This is the floor of the electronics bay in an indoor delivery robot, one in each, 100 a year. Datum is the robot's middle, x to the left, y to the rear, in mm.

It lies on frame tubes along x = ±160 and y = ±285. M8 deck bolts pass at (±160, ±250) and clamp it. Covers surround it; their inner faces are 594 apart across and 844 apart lengthwise at the middle, with bowed ends and rounded corners.

It carries about 8 kg:
- two 60 mm fans at (-75, -352) and (75, 352), blowing through it
- a computer tray, 250 x 236, on M4 rubber mounts at (±112, 68) and (±112, 268), which wants air from below
- circuit boards, power units and two lidars
- the brackets of the surrounding covers, and on them about 3 kg of covers with their switches and sensors

Suspension screws at (±160, -92) must stay reachable from above. Cable bundles with 30 mm grommets cross at (±122, -45), (0, 330), (0, -335) and (-235, 125). The standard 12 mm test finger must not reach the fans from below. The whole robot has a tight weight limit.

Everything here bolts to one flat level, so a flat sheet is enough and most positions come from one cutting program. I choose 5052 aluminium, 3.04 mm thick: it weighs about a third of the same steel sheet, and the frame tubes support it between its bolts. At 3 mm it also gives M3 screws six turns of thread, so most small units need no nuts.

The outline follows the covers 3 mm inside them, 588 x 838 mm, and leaves room for fitting. A 196 mm square window under the computer tray lets air through; the tray's mounts stand just outside it.

Under each fan, five slots 8 mm wide form the finger guard in the sheet itself. Holes of 18 mm give a key access to the suspension screws. Clearance holes take the deck bolts and cover brackets. The holes for pressed-in standoffs and clinch nuts are drilled, because these need a truer bore than the laser leaves.

The part in FreeCAD (millimetres):

```python
"""Top plate."""

import math
import FreeCAD as App
import Part
from FreeCAD import Vector

HALF_W, HALF_L, CORNER_R = 300, 425, 105
BOW_R, BOW_ANGLE = 1250, 5
WALL = 3
CORE_W = 414
CORE_L = 640
CORE_T = 1.52
CORE_SEAM_Y = 241
LIDAR_X = 227
LIDAR_Y = 340
SHEET = 3.04
EDGE_GAP = 6
POST_X = 160
RISER_Y = 250
ACCESS_D = 18
LUG_HOLE = 14
BAND_LUG_BACK = 62
BAND_LUG_Y = (-261, -40, 261)
HANGER_BACK = 25
HANGER_NUT = (4, 5.4, 7.9)
CORE_END_X = 160
SPRING_Y = -92
AIR_WINDOW, AIR_WINDOW_Y = (196, 196), 178  # under the electronics tray
E_TRAY_Y = 168
MOUNT_AT = (112, 100)
EAR = 12
SERVO = (0, -10), (150, 96, 32)
IMU = (0, -125), (30, 24, 14)
SAFETY = (-65, -230), (126, 45, 60)
CONTACTOR = (70, -230), (76, 45, 60)
PRECHARGE = (70, -190), (30, 16, 15)
CONVERTER = (230, 110), (100, 64, 24)
BOARD_AT = [(-85, -122), (85, -122)]
BOARD_FEET_X = (-60, 0, 60)
BOARD_FEET_Y = (-40, 40)
LAMP_ANGLE = 38
LAMP_INSET = 35
LAMP_HOLES = 46
FAN_AT = [(-75, -352), (75, 352)]
FAN_HOLES = 25
GRILLE = [(-22, 30), (-11, 52), (0, 57), (11, 52), (22, 30)]
GROMMETS, GROMMET_D = [(-122, -45), (122, -45), (0, 330), (0, -335), (-235, 125)], 30
SEAT_WEB = 38
SEAT_FOOT = 26
CORNER_X = HALF_W - CORNER_R
CORNER_Y = (BOW_R - CORNER_R - CORNER_X * math.sin(math.radians(BOW_ANGLE))) / math.cos(math.radians(BOW_ANGLE)) - BOW_R + HALF_L


def sin(a):
    return math.sin(math.radians(a))


def cos(a):
    return math.cos(math.radians(a))


def four(x, y):
    return [(-x, -y), (x, -y), (-x, y), (x, y)]


def on_corner(angle, inset=0, back=0):
    """A point on the skin of the front left corner; angle 0 faces the front. back: further along the flat before the corner."""
    out, along = Vector(sin(angle), -cos(angle), 0), Vector(cos(angle), sin(angle), 0)
    return Vector(CORNER_X, -CORNER_Y, 0) + out * (CORNER_R - inset) - along * back


def plan(inset):
    """The base seen from above."""
    tip, bow = Vector(0, inset - HALF_L, 0), BOW_R - inset
    x, y = bow * sin(BOW_ANGLE), tip.y + bow * (1 - cos(BOW_ANGLE))
    start, middle, end = [on_corner(a, inset) for a in (BOW_ANGLE, (BOW_ANGLE + 90) / 2, 90)]
    rear_start, rear_middle, rear_end = [Vector(p.x, -p.y, 0) for p in (start, middle, end)]
    half = [
        Part.Arc(Vector(-x, y, 0), tip, Vector(x, y, 0)).toShape(),
        Part.LineSegment(Vector(x, y, 0), start).toShape(),
        Part.Arc(start, middle, end).toShape(),
        Part.LineSegment(end, rear_end).toShape(),
        Part.Arc(rear_end, rear_middle, rear_start).toShape(),
        Part.LineSegment(rear_start, Vector(x, -y, 0)).toShape(),
    ]
    other_half = [e.rotated(Vector(0, 0, 0), Vector(0, 0, 1), 180) for e in half]
    return Part.Face(Part.Wire(half + other_half))


def turned(places):
    """Places, and the same half a turn round the robot's middle."""
    return places + [(-x, -y) for x, y in places]


def corners(angle, inset=0, back=0):
    """on_corner at all four."""
    p = on_corner(angle, inset, back)
    return four(p.x, p.y)


def ears(at, unit, along=(1, 0)):
    """Screw holes in the two ears of a boxed unit."""
    reach = (unit[1][0] + EAR) / 2
    return [(at[0] + s * reach * along[0], at[1] + s * reach * along[1]) for s in (-1, 1)]


def slot(x, y, long, wide):
    """A round-ended slot along x, as deep as the sheet."""
    r = wide / 2
    a = long / 2 - r
    wire = Part.Wire([
        Part.LineSegment(Vector(x - a, y - r, 0), Vector(x + a, y - r, 0)).toShape(),
        Part.Arc(Vector(x + a, y - r, 0), Vector(x + a + r, y, 0), Vector(x + a, y + r, 0)).toShape(),
        Part.LineSegment(Vector(x + a, y + r, 0), Vector(x - a, y + r, 0)).toShape(),
        Part.Arc(Vector(x - a, y + r, 0), Vector(x - a - r, y, 0), Vector(x - a, y - r, 0)).toShape(),
    ])
    return Part.Face(wire).extrude(Vector(0, 0, SHEET))


CLEAR = {3: 3.4, 4: 4.5, 5: 5.5, 6: 6.6, 8: 9}
BAND_SCREWS = [(side * (HALF_W - WALL - LUG_HOLE), y) for side in (-1, 1) for y in BAND_LUG_Y] + corners(BOW_ANGLE, WALL + LUG_HOLE, BAND_LUG_BACK)
HANGER_SCREWS = corners(BOW_ANGLE, WALL + LUG_HOLE, HANGER_BACK)
SHOULDER_SCREWS = turned([(CORE_T - CORE_W / 2 + LUG_HOLE, -CORE_SEAM_Y), (CORE_END_X, CORE_T - CORE_L / 2 + LUG_HOLE)])
LAMP_SCREWS = [p for x in (-LAMP_HOLES, LAMP_HOLES) for p in corners(LAMP_ANGLE, LAMP_INSET, x)]
BOARD_FEET = [(x, y) for y in BOARD_FEET_Y for x in BOARD_FEET_X]
BOARD_SCREWS = [(x + u, y + v) for x, y in BOARD_AT for u, v in BOARD_FEET]
SEAT_SCREWS = [(8 - SEAT_WEB - SEAT_FOOT, y) for y in (-18, 18)]
LIDAR_SEAT_SCREWS = turned([(LIDAR_X + x, -LIDAR_Y + y) for x, y in SEAT_SCREWS])
UNIT_SCREWS = [p for unit in (SERVO, SAFETY, CONTACTOR, PRECHARGE) for p in ears(unit[0], unit)]
UNIT_SCREWS += ears(IMU[0], IMU, (0, 1))
UNIT_SCREWS += [p for s in (-1, 1) for p in ears((CONVERTER[0][0], s * CONVERTER[0][1]), CONVERTER, (0, 1))]
RISERS = four(POST_X, RISER_Y)
SPRINGS = [(-POST_X, SPRING_Y), (POST_X, SPRING_Y)]
FAN_SCREWS = [(x + s * FAN_HOLES, y + s * FAN_HOLES) for x, y in FAN_AT for s in (-1, 1)]
MOUNTS = [(x, y + E_TRAY_Y) for x, y in four(*MOUNT_AT)]


def plate(outline, thickness, openings, holes):
    """A flat piece with round holes: (diameter, places)."""
    drills = [Part.makeCylinder(d / 2, thickness, Vector(x, y, 0)) for d, places in holes for x, y in places]
    return outline.extrude(Vector(0, 0, thickness)).cut(openings + drills).removeSplitter()


window = Part.makeBox(*AIR_WINDOW, SHEET, Vector(-AIR_WINDOW[0] / 2, AIR_WINDOW_Y - AIR_WINDOW[1] / 2, 0))
window = window.makeFillet(15, [e for e in window.Edges if e.BoundBox.ZLength > SHEET / 2])
guards = [slot(x, y + aside, long, 8) for x, y in FAN_AT for aside, long in GRILLE]  # finger guards

result = plate(plan(EDGE_GAP), SHEET, [window] + guards, [
    (CLEAR[8], RISERS), (ACCESS_D, SPRINGS), (CLEAR[4], BAND_SCREWS + SHOULDER_SCREWS + MOUNTS + FAN_SCREWS), (4.2, BOARD_SCREWS + LAMP_SCREWS),
    (HANGER_NUT[1], HANGER_SCREWS), (3, UNIT_SCREWS + LIDAR_SEAT_SCREWS), (GROMMET_D, GROMMETS)])
Part.show(result)
```
